Background: the lead screw of a robot's coupling hangs from a ball bearing that lies on the deck. The housing holds that bearing down and centred.

1. The bearing is a 628: 8 mm bore, 24 mm outside, 8 mm wide. It lies on the deck round a 19 mm hole.
2. The screw pushes up with at most 570 N. Downward thrust goes straight into the deck.
3. An M8 nut, 13 mm across flats, turns on top of the inner ring and must stay reachable from above.
4. The deck has three M4 threads on a 41 mm circle round the hole.
5. A cart passes 25 mm above the deck.
6. 20 a year, indoors, on a deck that is wiped.

Upward thrust has to go from the bearing's outer ring into the deck, so the housing is a cap with a lip over that ring. The lip's opening is 19 mm. That covers 2.5 mm of the ring all round and leaves 2 mm beside the nut's corners, which are 15 mm across.

The seat is 24 mm wide and 8 mm deep, as deep as the bearing, so the ring is held between lip and deck. It isn't clamped: a 628 may be up to 0.12 mm narrower than 8 mm, and the screw can then rise and fall by that much, too little to matter to the coupling. The mouth opens to 25 mm to guide the bearing in.

A 50 mm flange, 5 mm thick, takes three M4 screws with 190 N each. Their 4.5 mm holes let the housing settle on the screw's axis before they are tightened. The whole cap is 12 mm high and clears the cart. Flange face and seat are turned in one chucking from aluminium bar, which keeps them square.

The part in build123d (millimetres):

```python
"""Bearing housing. Holds the lead screw's bearing on the deck and takes the screw's upward thrust."""

import math
from build123d import *

CUT = Mode.SUBTRACT
UP = (0, 0, 1)
LEFT = (1, 0, 0)
BACK = (0, 1, 0)
STAND = (Align.CENTER, Align.CENTER, Align.MIN)


def ring(d, count, start=0, x=0, y=0):
    turns = [math.radians(start + 360 * k / count) for k in range(count)]
    return [(x + d / 2 * math.cos(a), y + d / 2 * math.sin(a)) for a in turns]


def level(points, z):
    return [(x, y, z) for x, y in points]


CLEAR = {2.5: 2.9, 3: 3.4, 4: 4.5, 5: 5.5, 6: 6.6, 8: 9}
THRUST_D = 24
THRUST_W = 8
THRUST_LIP = 19
GUIDE_D = 32
GUIDE_FLANGE = 50
GUIDE_SCREWS = ring(41, 3, 90)


def at(point, way=UP, x=None):
    """A place whose z points along way."""
    return Plane(origin=point, x_dir=x or (BACK if abs(way[0]) > 0.99 else LEFT), z_dir=way).location


def boss(points, way, d, length, mode=Mode.ADD):
    with Locations(*[at(point, way) for point in points]):
        Cylinder(d / 2, length, align=STAND, mode=mode)


def bore(points, way, d, depth):
    boss(points, way, d, depth, CUT)


def outline(points, plane=Plane.XY):
    with BuildSketch(plane) as sketch:
        Polygon(*points, align=None)
    return sketch.sketch


def turned(*points, mode=Mode.ADD):
    """Revolves the profile of (diameter, z) points about z."""
    revolve(outline([(d / 2, z) for d, z in points], Plane.XZ), Axis.Z, mode=mode)


HOUSING = [(GUIDE_FLANGE, 0), (GUIDE_FLANGE, 5), (GUIDE_D, 5), (GUIDE_D, THRUST_W + 3), (GUIDE_D - 2, THRUST_W + 4)]

with BuildPart() as housing:
    turned((THRUST_D + 1, 0), *HOUSING, (THRUST_LIP, HOUSING[-1][1]), (THRUST_LIP, THRUST_W), (THRUST_D, THRUST_W), (THRUST_D, 0.5))  # H7
    bore(level(GUIDE_SCREWS, 0), UP, CLEAR[4], 5)

result = housing.part
```
